- Upper cover of a drone's removable battery; it also forms the rear of the aircraft's back.
- Datum: x centre plane, y aft from the foot of the case's front wall, z 0 at the case's rim.
- Bonded to that rim: 45.7 x 80.7 mm outside, from y -0.35, walls 1.2 mm.
- Outer skin flush with its neighbours: about 66 mm wide in front, middle at z 19.5 (y 0) falling to 4.7 (y 84).
- Front seam: y -1 over the middle 40 mm, slanting to y -18 at the flanks.
- The body's rim under it falls from z 6.5 (y -18) to -4.5 (y 88). The battery is pushed 0.5 mm below its seat while it locks.
- A lid, 40.2 mm wide and 1.2 mm thick, closes the top flush, back to y 85.5.
- Release tabs rise through it at y 42: x ±24.7 to ±26.4, 4.8 mm wide, top z 10.1, moving 2.0 mm inward. They widen downward, to 6.4 mm at z 0.
- Lithium cells inside; 60,000 a year.

This piece encloses lithium cells and is seen, so it is moulded in flame-retardant PC-ABS with a 1.2 mm skin.

Its lower edge stays 0.6 mm above the body's rim. The battery's 0.5 mm of extra travel would otherwise end on the visible edge before the latches snap.

The front corners overhang the case as free wings and are thickened to 2.2 mm. Inside, a skirt lands on the case's 1.2 mm rim. It is 1.2 mm thick at its foot, thickening upward with its draft, and gives the glue the rim's full width, less up to 0.1 mm if the shell sits to one side. Four small tabs reach 1.5 mm down outside the case, 0.1 mm clear, and locate the shell sideways while the glue sets. Fore and aft these four leave it loose, and the release tabs must stay free. So four more tabs stand in pairs astride the lugs on the case's sides by which the battery is lifted (y 32.5, 4.5 mm wide at the rim). They too reach 1.5 mm down, 0.1 mm clear of the lug, and hold the shell fore and aft to within 0.1 mm without a gluing jig.

The lid lies in a recess on a ledge 1.1 mm thick, round an opening of about 35 x 73 mm. Each release tab has a pocket 5.4 mm wide at its foot, which widens upward for the mould and is deep enough inward for the tab's swing. Below z 3.5 the tab is wider than the pocket, but its swing there, at most 1.5 mm, fits the 1.6 mm in front of the skirt.

CAD program (CadQuery, mm):

```python
"""Battery shell. The shoulders and tail of the light top, which come away with the battery.
x and y are the brief's; z is 60.5 at the case's rim, where the brief has 0."""

import math
import cadquery as cq

DRAFT, SHUT_OFF = 1.0, 3
SHELL = 1.2
SEAM = 0.2
NOSE_Y, NOSE_CORNER, NOSE_R = -101, (28, -99), 3.5
WAIST = (33, -5)
TAIL_Y, TAIL_CORNER, TAIL_R = 88, (29.5, 86.5), 9
RIM_Z, RIM_BEND_Y, TAIL_RIM_Z = 67, -18, 56
BROW_Z = 70.5
BROW_LEAN = 24
CROWN = [
    (-106, 73, (19.5, 72.6), (24, 72.2), (27.6, 69.6)),
    (-90, 77.6, (20.5, 76.6), (25, 75), (28.9, 69.4)),
    (-72, 80.6, (21.5, 79.4), (26.2, 76.6), (30.6, 69)),
    (-45, 82, (22, 80.7), (27.2, 76.6), (32.2, 68.4)),
    (-20, 81.4, (21, 80.1), (27, 74.8), (32.9, 68.3)),
    (0, 80, (20.4, 78.8), (25, 75.6), (33, 66.4)),
    (20, 77.8, (20.4, 76.7), (23.8, 74.4), (32.8, 64.3)),
    (42, 74.8, (20.4, 73.7), (23.4, 71.8), (32.2, 62)),
    (62, 71.4, (20.4, 70.3), (23.2, 68.6), (31.2, 60)),
    (76, 68.4, (20.4, 67.3), (23.1, 65.8), (30.3, 58.5)),
    (84, 65.2, (20.4, 64.1), (23, 62.7), (29.7, 57)),
    (91, 59.5, (20.4, 58.4), (23, 57.2), (29.2, 53)),
]
CROSS_SEAM_Y, LID_HALF, LID_END_Y = -1, 20.1, 85.5
DECK_TOP_Z = 39.8
PACK_HALF, PACK_Y, PACK_TOP_Z = 22.5, (-0.6, 80), 60.5
OVER_TRAVEL = 0.5
PACK_Z = DECK_TOP_Z + OVER_TRAVEL
LATCH_Y = 42
LATCH_W = (9, 4.8)
LATCH_TIP = (24.7, 26.4)
LUG_Y, LUG_HALF = 32.5, 2.25  # the lugs on the case's sides, at its rim


def lean(height, degrees=DRAFT):
    return abs(height) * math.tan(math.radians(degrees))


def loft(wires, ruled=True):
    return cq.Workplane(obj=cq.Solid.makeLoft(wires, ruled))


def frame(x0, x1, y0, y1, z, r=0.0):
    """A level rectangle with corners of radius r."""
    wire = cq.Wire.makePolygon([(x0, y0, z), (x1, y0, z), (x1, y1, z), (x0, y1, z)], close=True)
    if not r:
        return wire
    face = cq.Face.makeFromWires(wire)
    return face.fillet2D(r, face.Vertices()).outerWire()


def rib(x0, x1, y0, y1, tip, root, r=0.0, draft=DRAFT):
    """An upright block, rib or pocket, of these sizes at its tip and wider at its root."""
    more = lean(root - tip, draft)
    return loft([
        frame(x0, x1, y0, y1, tip, r),
        frame(x0 - more, x1 + more, y0 - more, y1 + more, root, r and r + more),
    ])


def both(body):
    """The body and its mirror image on the other side."""
    return body.mirror("YZ", union=True)


def inset_corners(corners, inset):
    """A closed, anticlockwise outline moved inward."""
    moved = []
    for a, b, c in zip(corners[-1:] + corners[:-1], corners, corners[1:] + corners[:1]):
        u = cq.Vector(a[1] - b[1], b[0] - a[0]).normalized()
        v = cq.Vector(b[1] - c[1], c[0] - b[0]).normalized()
        step = (u + v) * (inset / (1 + u.dot(v)))
        moved.append((b[0] + step.x, b[1] + step.y))
    return moved


def rim_z(y):
    return RIM_Z + (TAIL_RIM_Z - RIM_Z) * max(y - RIM_BEND_Y, 0) / (TAIL_Y - RIM_BEND_Y)


def plan(z, inset):
    """The body's outline from above, moved in by inset."""
    corners = [NOSE_CORNER, WAIST, TAIL_CORNER, (0, TAIL_Y)]
    corners += [(-x, y) for x, y in corners[2::-1]] + [(0, NOSE_Y)]
    p = [(x, y, z) for x, y in inset_corners(corners, inset)]
    arcs = [cq.Edge.makeThreePointArc(p[k], p[k + 1], p[(k + 2) % 8]) for k in range(0, 8, 2)]
    face = cq.Face.makeFromWires(cq.Wire.assembleEdges(arcs))
    tail = sorted(face.Vertices(), key=lambda v: v.Y)[-2:]
    face = face.fillet2D(max(TAIL_R - inset, 1), tail)
    nose = sorted(face.Vertices(), key=lambda v: v.Y)[:2]
    return face.fillet2D(max(NOSE_R - inset, 1), nose).outerWire()


def crown(inset=0.0):
    """The arched back with its two facets a side."""
    sections = []
    for k, (y, high, first, second, edge) in enumerate(CROWN):
        before, after = CROWN[max(k - 1, 0)], CROWN[min(k + 1, len(CROWN) - 1)]
        depth = inset * math.hypot(1, (after[1] - before[1]) / (after[0] - before[0]))
        skirt = (2 * edge[0] - second[0], 2 * edge[1] - second[1])
        half = [(skirt[0], 35), skirt, second, first]
        outline = [*half, (0, high), *((-x, z) for x, z in half[::-1])]
        p = [(x, y, z) for x, z in inset_corners(outline, depth)]
        lines = [cq.Edge.makeLine(a, b) for a, b in zip(p[5:] + p[:3], p[6:] + p[:4])]
        sections.append(cq.Wire.assembleEdges([cq.Edge.makeThreePointArc(*p[3:6]), *lines]))
    return loft(sections, ruled=False)


def brow(inset=0.0, angle=BROW_LEAN):
    """The cone that leans the top of the nose back."""
    rise = NOSE_CORNER[1] - NOSE_Y
    radius = (NOSE_CORNER[0] ** 2 + rise**2) / (2 * rise)
    low, high = radius - inset + lean(BROW_Z - 45, angle), radius - inset - lean(95 - BROW_Z, angle)
    return cq.Workplane(obj=cq.Solid.makeCone(low, high, 50, cq.Vector(0, NOSE_Y + radius, 45), cq.Vector(0, 0, 1)))


def top(inset=0.0):
    """The outer body of top shell, bezel and battery top."""
    sides = loft([plan(50, inset - lean(RIM_Z - 50)), plan(90, inset + lean(90 - RIM_Z))])
    return crown(inset).intersect(sides).intersect(brow(inset))


def over_rim(lift=0.0):
    profile = [(-140, RIM_Z + lift), (RIM_BEND_Y, RIM_Z + lift), (130, rim_z(130) + lift), (130, 120), (-140, 120)]
    return cq.Workplane("YZ", origin=(-70, 0, 0)).polyline(profile).close().extrude(140)


def pack_zone(grow=0.0):
    """What the battery's top takes, seen from above."""
    half = [(LID_HALF + 0.3, CROSS_SEAM_Y), (WAIST[0] + 5, RIM_BEND_Y - 7), (WAIST[0] + 5, 110)]
    return inset_corners(half + [(-x, y) for x, y in half[::-1]], -grow)


def tapered(corners, z0, z1, draft):
    """An upright prism whose outline moves inward by this angle on the way from z0 to z1; it holds at the rim's height."""
    outlines = []
    for z in (z0, z1):
        moved = inset_corners(corners, (z - RIM_Z) * math.tan(math.radians(draft)))
        outlines.append(cq.Wire.makePolygon([(x, y, z) for x, y in moved], close=True))
    return loft(outlines)


def lid_zone(grow):
    corners = [(-LID_HALF, CROSS_SEAM_Y - 5), (LID_HALF, CROSS_SEAM_Y - 5), (LID_HALF, LID_END_Y), (-LID_HALF, LID_END_Y)]
    return tapered(inset_corners(corners, -grow), 50, 90, -DRAFT)


def pack_wall(inset, tip, root, z):
    """The battery case's outline, as it is at height z."""
    more = lean(z - PACK_Z) - inset
    return rib(-PACK_HALF - more, PACK_HALF + more, PACK_Y[0] + 0.6 - more, PACK_Y[1] + more, tip, root, max(1.6 - inset, 0.5))


def latch_pocket():
    """The notch in the shoulder and the room behind a latch's tab; the skirt stays closed behind it."""
    low, high = PACK_TOP_Z - 0.5, 76
    more, half = lean(high - low, SHUT_OFF), LATCH_W[1] / 2 + 0.3
    return loft([
        frame(PACK_HALF + 0.33, LATCH_TIP[1] + 0.15, LATCH_Y - half, LATCH_Y + half, low),
        frame(PACK_HALF - 0.85, LATCH_TIP[1] + 0.15 + more, LATCH_Y - half - more, LATCH_Y + half + more, high),
    ])


zone = over_rim(OVER_TRAVEL + 0.1).intersect(tapered(pack_zone(-SEAM / 2), 50, 90, DRAFT))
within = top(0.6)

shell = top().intersect(zone).cut(top(SHELL))

# ledge for the lid, stiffer wings, and the skirt that is bonded to the case, with the tabs that locate it
wing = rib(PACK_HALF - 1, 36, -30, 8, 55, 85, draft=0.5).cut(crown(2.2)).intersect(within).intersect(zone)
shell = shell.union(both(wing))

tab_x = PACK_HALF + lean(PACK_TOP_Z - PACK_Z) + 0.1
# two tabs a side locate it sideways; two more, astride the case's lug and farther from its wall, fore and aft
beside = LUG_HALF + 0.1 + 0.51  # the gap, and half a tab at the rim
for y, out in ((14, 0), (62, 0), (LUG_Y - beside, 0.3), (LUG_Y + beside, 0.3)):
    for x, low in ((PACK_HALF - 0.5, PACK_TOP_Z + 0.05), (tab_x, PACK_TOP_Z - 1.5)):
        tab = rib(x + out, tab_x + out + 1.6, y - 0.5, y + 0.5, low, 85, draft=0.5).intersect(within)
        shell = shell.union(both(tab))

ledge = rib(-PACK_HALF, PACK_HALF, PACK_Y[0] + 0.4, TAIL_Y + 1, 55, 85, draft=0.5).cut(crown(2.3)).intersect(within)
skirt = (
    pack_wall(0, PACK_TOP_Z, 85, PACK_TOP_Z)
    .intersect(crown(0.7))
    .cut(pack_wall(SHELL + 0.45, 85, PACK_TOP_Z - 1, PACK_TOP_Z))
)
shell = (
    shell.union(ledge)
    .union(skirt)
    .cut(lid_zone(0.3).cut(crown(SHELL)))
    .cut(rib(-17.5, 17.5, 4, 77, 55, 85, 3))
)

latch_wall = rib(PACK_HALF - 0.85, PACK_HALF - 0.4, LATCH_Y - 4, LATCH_Y + 4, PACK_TOP_Z, 76, draft=4).intersect(crown(SHELL + 0.3))
shell = shell.union(both(latch_wall)).cut(both(latch_pocket()))

# fine step along the shoulder, from the notch to the front seam and down beside it
step = (
    cq.Workplane("XY", origin=(0, 0, 60))
    .polyline([(23.2, -1.5), (30.6, -11.6), (30.9, -11.2), (23.7, -1.3), (23.9, LATCH_Y), (23.4, LATCH_Y)])
    .close()
    .extrude(25)
    .cut(crown(0.25))
)
shell = shell.cut(both(step))

result = shell
```
